Where a wooden handle joins the shoulder of a silver-plated teapot, a fitting must hold its upper end, without any opening into the tea. The handle comes down from above: its shoulder, 10 mm front to back and 16 mm wide, meets the fitting 79 mm above the table and 54.4 mm behind the pot's axis, and its tenon, 7.7 by 13.7 mm with rounded roots, reaches 12.5 mm down near its back and 10.8 mm at its front, sloping with the pot, and is cemented and held by a 1.5 mm cross pin, 6 mm below the shoulder and 0.5 mm behind its middle. The pot's surface there slopes from 67.5 mm high at the front to 64.9 mm at the back, and a hinge foot ends 48.8 mm behind the axis. Lifting pulls the joint forward with up to 46 N, and a thumb may push the handle back with 50 N, 36 mm above its shoulder; 1,000 a year.

The pull is horizontal, so an upright sleeve takes it on its walls, and the pin only has to stop the tenon from drawing out. The sleeve is sawn from thick-walled rectangular nickel silver tube with an 8 by 14 mm bore, which leaves 0.15 mm round the tenon for cement. Milled down outside to walls of 1 mm, it measures 10 by 16 mm, in line with the handle.

Even if it took the whole thumb push, about 50 mm above its foot, the tube would see 50 × 50 = 2,500 N·mm over 147 mm³, or 17 MPa.

The lower end is hollowed to the pot's shoulder and soldered there, so the unpierced body wall closes the bore. A 0.6 mm chamfer inside the mouth clears the tenon's rounded roots. The cross hole is countersunk 0.4 mm at both ends, so the pin can be peened flush. A stepped lip, left 0.9 mm proud, trims the mouth.

CAD program (CadQuery, mm):

```python
"""Upper socket. The origin is the middle of its mouth, 79 mm above the table and 54.4 mm behind the pot's axis; x points forward and z up."""

from math import copysign, cos, radians, sin
import cadquery as cq

BOTTOM_Z = 4
BELT = 10.5  # the upright stretch under the band
REGISTER = [36, (3, 60), (2.5, -47)]  # the bottom and its step, which centres the foot ring
BOWL = [*REGISTER, (80, 19), (19.5, 58)]
SHOULDER = [(22.5, 62), (34, 28)]
HANDLE_T = 16
SOCKET_W, SOCKET_CORNER = 10, 0.6
SOCKET_WALL, LEAD_IN = 1, 0.6  # the mouth's chamfer clears the tenon's round roots
SOCKET_LIP = [(0.4, 0, 2.6), (0.9, 0.7, 1.9)]  # how far each step stands out; where it starts and ends
UPPER = dict(at=(-54.4, 0, 79), length=18, pin=(-0.5, 6))
HANDLE_PIN_D, PIN_SINK = 1.5, 0.4


def curve(line, start, heading, steps):
    """Tangent lines and arcs from start, added to line; also gives the end point."""
    x, y = start
    line = line.moveTo(x, y)

    def on_arc(radius, turn):
        r = copysign(radius, turn)
        a, b = radians(heading), radians(heading + turn)
        return x + r * (sin(b) - sin(a)), y + r * (cos(a) - cos(b))

    for step in steps:
        if isinstance(step, tuple):
            radius, turn = step
            middle, end = on_arc(radius, turn / 2), on_arc(radius, turn)
            line = line.threePointArc(middle, end)
            heading += turn
        else:
            end = x + step * cos(radians(heading)), y + step * sin(radians(heading))
            line = line.lineTo(*end)
        x, y = end
    return line, end


def pot():
    """The body as a solid: what the fittings are hollowed to."""
    line, body_top = curve(cq.Workplane("XZ"), (0, BOTTOM_Z), 0, [*BOWL, BELT, *SHOULDER])
    return line.lineTo(0, body_top[1]).close().revolve(360, (0, 0, 0), (0, 1, 0))


def pin_hole(socket, d, length):
    """A hole along y that is countersunk at both ends; also the shape of the pin that is peened into it."""
    r, end = d / 2, length / 2
    x, depth = socket["pin"]
    return (
        cq.Workplane("XY", origin=(x, 0, -depth))
        .polyline([(0, -end), (r + PIN_SINK, -end), (r, PIN_SINK - end), (r, end - PIN_SINK), (r + PIN_SINK, end), (0, end)])
        .close()
        .revolve(360, (0, 0, 0), (0, 1, 0))
    )


sizes = UPPER

length = sizes["length"]
sleeve = cq.Workplane("XY")
for proud, start, end in [(0, 0, length), *SOCKET_LIP]:
    step = (
        cq.Workplane("XY", origin=(0, 0, -end))
        .rect(SOCKET_W + 2 * proud, HANDLE_T + 2 * proud)
        .extrude(end - start)
        .edges("|Z")
        .fillet(SOCKET_CORNER + proud)
    )
    sleeve = sleeve.union(step)

cavity = (
    cq.Workplane("XY")
    .rect(SOCKET_W - 2 * SOCKET_WALL, HANDLE_T - 2 * SOCKET_WALL)
    .extrude(-length)
)
mouth = cq.selectors.BoxSelector(
    (-SOCKET_W / 2, -HANDLE_T / 2, -0.1), (SOCKET_W / 2, HANDLE_T / 2, 0.1), boundingbox=True
)
sleeve = sleeve.cut(cavity).edges(mouth).chamfer(LEAD_IN)

x, y, z = sizes["at"]
sleeve = sleeve.cut(pot().translate((-x, -y, -z)))
sleeve = sleeve.cut(pin_hole(sizes, HANDLE_PIN_D, HANDLE_T))

result = sleeve
```
